- Ground plate of a tabletop toy lift; ties a water cylinder to the lift's front pivots. 30,000 a year.
- Datum: front pivot axis x = 0, in the plate's mid-plane; centreline y = 0; rear is negative.
- Two arms, 2.5 mm thick and 16 mm deep, inner faces at y ±25.2. Each turns on a 15 mm disc, followed by a washer; both are 2.5 mm thick with an 8.8 × 2.7 mm slot. Lowered, the arms rest on the plate at x −26.5.
- Four feet at x −44 and −152, y ±42, each ending upward in a cross of two 18 × 2.5 mm tabs.
- A carriage with a 28 mm wide shoe slides on top. Its keel, 17 mm wide, sweeps x −151.6 to −95.2.
- Crosswise tabs: cylinder clamp 24 × 6.6 at x −161.8, saddle 16 × 2.5 at −186.5. Fore-and-aft tab: link post 24 × 4 at −71.
- The cylinder pushes with 20 N, 12.75 mm above mid-plane.
- Indoors; assembled by a child without tools.

Everything meets this part in one plane, so it is a single plate of 2.5 mm MDF, laser-cut with all its slots 0.2 mm over their tabs.

The pivots are part of the outline. At x = 0 a tongue 8.6 mm wide sticks out each side from y ±25, passes the disc and washer, then narrows to 5 mm for an O-ring that retains them.

The window is 59 × 20 mm. It clears the keel at both ends and leaves the 28 mm shoe 4 mm of plate to slide on at each side.

Beside the window 38.6 mm of width remains. The offset push bends it with 20 × 12.75 = 255 N·mm, which is about 6 MPa.

The waist is 58.6 mm wide, and lobes reach out only where the feet stand. The front lobes' edges at x −26.5 are also the shoulders on which the arms land.

The model, in build123d:

```python
"""Base."""

from collections import namedtuple
from build123d import *

THIN, THICK = 2.5, 4.0
PLAY = 0.2  # a slot is this much larger than its tab
RUN = 0.2  # gap a side between faces that guide each other
NOTCH = 0.8
TAB_HEAD = 2.5
LONG_TAB = 24.0
TAB_GAP = 2.2
O_CORD = 3.0
PIN_TIP = 2.0
TONGUE_WIDE, TONGUE_NECK = 8.6, 5.0
Tab = namedtuple("Tab", "x y way wide split head notch through", defaults=(None, TAB_HEAD, NOTCH, THIN))
UP = 90
DOWN = 270
BASE_TOP = 14.5
BASE_UNDER = BASE_TOP - THIN
BASE_REAR, BASE_NOSE, WAIST_Y, NOSE_Y = -191.5, 10.0, 29.3, 25.0
FRONT_FOOT_X, REAR_FOOT_X, FOOT_Y = -44.0, -152.0, 42.0
LOBE_R, LOBE_HALF, LOBE_FLARE, LOBE_KNEE_Y, LOBE_Y = 12.5, 17.5, 27.5, 39.0, 46.5
WINDOW_REAR, WINDOW_FRONT, WINDOW_WIDE = -152.0, -93.0, 20.0
FOOT_TAB = Tab(0, BASE_UNDER, UP, 18.0, head=3.0)
FLANGE_THICK = 1.6
MOUTH_X = -161.0
CLAMP_X, CLAMP_THICK = MOUTH_X - FLANGE_THICK / 2, 2 * THIN + FLANGE_THICK
CLAMP_FOOT_TAB = Tab(0, BASE_TOP, DOWN, LONG_TAB)
SADDLE_X = -186.5
SADDLE_TAB = 16.0
ANCHOR_X = -71.0
ANCHOR_TAB = Tab(0, BASE_UNDER, UP, LONG_TAB, head=3.0)
SIDES = (-1, 1)


def outline(*corners):
    """A polygon; a third number rounds that corner."""
    with BuildSketch() as shape:
        Polygon(*[c[:2] for c in corners], align=None)
        for x, y, radius in (c for c in corners if len(c) == 3):
            fillet(shape.vertices().sort_by_distance((x, y, 0))[0], radius)
    return shape.sketch


def about_x(*half):
    return outline(*half, *[(c[0], -c[1], *c[2:]) for c in reversed(half) if c[1]])


def about_y(*half):
    return outline(*half, *[(-c[0], *c[1:]) for c in reversed(half) if c[0]])


def cut_slot(x, y, long, thick=THIN, turn=0, split=None):
    """The slot for a tab; a split tab has two."""
    ends = [(-long / 2, long / 2)] if split is None else [(-long / 2, split - TAB_GAP / 2), (split + TAB_GAP / 2, long / 2)]
    with Locations(Pos(x, y) * Rot(0, 0, turn)):
        for start, end in ends:
            with Locations(((start + end) / 2, 0)):
                Rectangle(end - start + PLAY, thick + PLAY, mode=Mode.SUBTRACT)


def cut_box(x0, y0, x1, y1):
    with Locations(((x0 + x1) / 2, (y0 + y1) / 2)):
        Rectangle(abs(x1 - x0), abs(y1 - y0), mode=Mode.SUBTRACT)


def tongue(grip, wide, neck):
    """A tongue along +y that passes grip and carries an O-ring beyond it."""
    tip = grip + O_CORD + PIN_TIP
    return about_y((wide / 2, -1), (wide / 2, grip), (neck / 2, grip), (neck / 2, grip + O_CORD), (wide / 2, grip + O_CORD), (wide / 2, tip, 1.2))


def add_axle_tongues(shoulder, turn):
    """The two tongues that carry a bearing disc and a toothed washer each."""
    with Locations(Rot(0, 0, turn), Rot(0, 0, turn + 180)):
        add(Pos(0, shoulder) * tongue(2 * THIN + 2 * RUN, TONGUE_WIDE, TONGUE_NECK))


rear, front = REAR_FOOT_X, FRONT_FOOT_X
with BuildPart() as base:
    with BuildSketch() as plan:
        add(about_x((BASE_REAR, WAIST_Y, 2), (rear - LOBE_FLARE, WAIST_Y, 4), (rear - LOBE_HALF, LOBE_KNEE_Y, 6), (rear - LOBE_HALF, LOBE_Y, 2),
                    (rear + LOBE_HALF, LOBE_Y, 2), (rear + LOBE_HALF, LOBE_KNEE_Y, 6), (rear + LOBE_FLARE, WAIST_Y, 4),
                    (front - LOBE_FLARE, WAIST_Y, 4), (front - LOBE_HALF, LOBE_KNEE_Y, 6), (front - LOBE_HALF, LOBE_Y, 2),
                    (front + LOBE_HALF, LOBE_Y, 2), (front + LOBE_HALF, NOSE_Y), (BASE_NOSE, NOSE_Y, 1)))
        feet = [(x, side * FOOT_Y) for x in (rear, front) for side in SIDES]
        with Locations(*feet):
            Circle(LOBE_R)
        fillet([v for v in plan.vertices() if abs(abs(v.Y) - LOBE_Y) < 0.01 and min(abs(v.X - rear), abs(v.X - front)) < LOBE_R], 3)
        add_axle_tongues(NOSE_Y, 0)
        for x, y in feet:
            cut_slot(x, y, FOOT_TAB.wide)
            cut_slot(x, y, FOOT_TAB.wide, turn=90)
        cut_box(WINDOW_REAR, -WINDOW_WIDE / 2, WINDOW_FRONT, WINDOW_WIDE / 2)
        cut_slot(ANCHOR_X, 0, ANCHOR_TAB.wide, THICK)
        cut_slot(CLAMP_X, 0, CLAMP_FOOT_TAB.wide, CLAMP_THICK, 90)
        cut_slot(SADDLE_X, 0, SADDLE_TAB, turn=90)
    extrude(amount=THIN / 2, both=True)

result = base.part
```
